This plate stays on a robot arm's wrist, and a gripper slides onto it and is locked from the side. Datum: the arm's flange face, z = 0, on the wrist axis, outward positive.
- Arm flange: recess Ø31.5; four M6 threads on a 50 mm circle at 45°, 135°, 225° and 315°; dowel hole Ø6 at 90°, radius 25 mm.
- The same Ø6 dowel also sets the gripper's angle, so it must stand firmly in this part.
- Gripper's cup: bore 65 mm; its flat floor bears on this part at z = 6.5.
- Three M3 side screws arrive radially at 20°, 160° and 270°, at z = 3.5.
- Nothing may stand above z = 6.5 except the dowel.
- Load: 1 N m about the axis.
- It counts toward the arm's payload, so it should be light. 1,500 a year.

Rim, spigot and flange face have to run true to each other, which points to turning them in one chucking. The material is aluminium 6061-T6, anodised, for low mass.

The rim is 64.94 mm across, a sliding fit in the cup with room for the anodising. A spigot of 31.48 mm, 2 mm high, centres the plate in the arm. The M6 holes have 90° sinks 13.44 mm wide, so the heads don't stand above the face that the cup's floor touches. The dowel is pressed into a 6 mm hole through the full 6.5 mm.

The side threads are 7 mm deep, more than two diameters of the M3 screws. Their angles take them between the M6 sinks.

A 24 mm bore and a recess of 34 mm, 3.5 mm deep, remove metal from the middle. The recess still leaves about 1.3 mm of land beside each sink.

The model, in CadQuery:

```python
"""Wrist adapter. Stays on the arm's flange; its M6 heads are sunk in the face that the cup covers.

Drawn turned over about y: z = 0 is that face, z runs toward the arm, and the arm's flange face lies at z = 6.5.
"""

import cadquery as cq

BOLT_CIRCLE = 50
BOLT_HOLE_D = 6.6
BOLT_SINK_D = 13.44
DOWEL_D = 6
SPIGOT_D, SPIGOT, ADAPTER_BORE = 31.48, 2, 24
ADAPTER_T, ADAPTER_RECESS_D, ADAPTER_RECESS = 6.5, 34, 3.5
CUP_BORE = 65
ADAPTER_D = CUP_BORE - 0.06
SIDE_SCREWS, SIDE_SCREW_Z = (20, 160, 270), 3  # their angles, and their height over the floor
SIDE_THREAD = 7
SIDE_DRILLED = 8.5
DOWEL = (0, BOLT_CIRCLE / 2)
LEAD_IN = 0.3  # chamfer at the dowel hole's mouth

EDGE = 0.4  # chamfers and lead-ins of the turned pieces
ADAPTER_RIM = [(ADAPTER_D / 2 - EDGE, 0), (ADAPTER_D / 2, EDGE), (ADAPTER_D / 2, ADAPTER_T - EDGE), (ADAPTER_D / 2 - EDGE, ADAPTER_T)]
ADAPTER_SPIGOT = [(SPIGOT_D / 2, ADAPTER_T), (SPIGOT_D / 2, ADAPTER_T + SPIGOT - EDGE), (SPIGOT_D / 2 - EDGE, ADAPTER_T + SPIGOT)]
ADAPTER_INSIDE = [(ADAPTER_BORE / 2, ADAPTER_T + SPIGOT), (ADAPTER_BORE / 2, ADAPTER_RECESS), (ADAPTER_RECESS_D / 2, ADAPTER_RECESS), (ADAPTER_RECESS_D / 2, 0)]

# The face at z = 0, seen from outside, with y still up
cup_face = cq.Workplane(cq.Plane(origin=(0, 0, 0), xDir=(-1, 0, 0), normal=(0, 0, -1)))

adapter = (
    cq.Workplane("XZ")
    .polyline(ADAPTER_RIM + ADAPTER_SPIGOT + ADAPTER_INSIDE)
    .close()
    .revolve(360, (0, 0, 0), (0, 1, 0))
    .copyWorkplane(cup_face)
    .pushPoints([DOWEL])
    .cskHole(DOWEL_D, DOWEL_D + 2 * LEAD_IN, 90)
    .polarArray(BOLT_CIRCLE / 2, 45, 360, 4)
    .cskHole(BOLT_HOLE_D, BOLT_SINK_D, 90)
)

# Side screws: thread, and the deeper drilled hole
side = cq.Workplane("YZ", origin=(ADAPTER_D / 2, 0, SIDE_SCREW_Z))
side_hole = side.circle(3 / 2).extrude(-SIDE_THREAD).union(
    cq.Workplane("YZ", origin=(ADAPTER_D / 2, 0, SIDE_SCREW_Z)).circle(2.5 / 2).extrude(-SIDE_DRILLED)
)
for angle in SIDE_SCREWS:
    adapter = adapter.cut(side_hole.rotate((0, 0, 0), (0, 0, 1), angle))

result = adapter
```
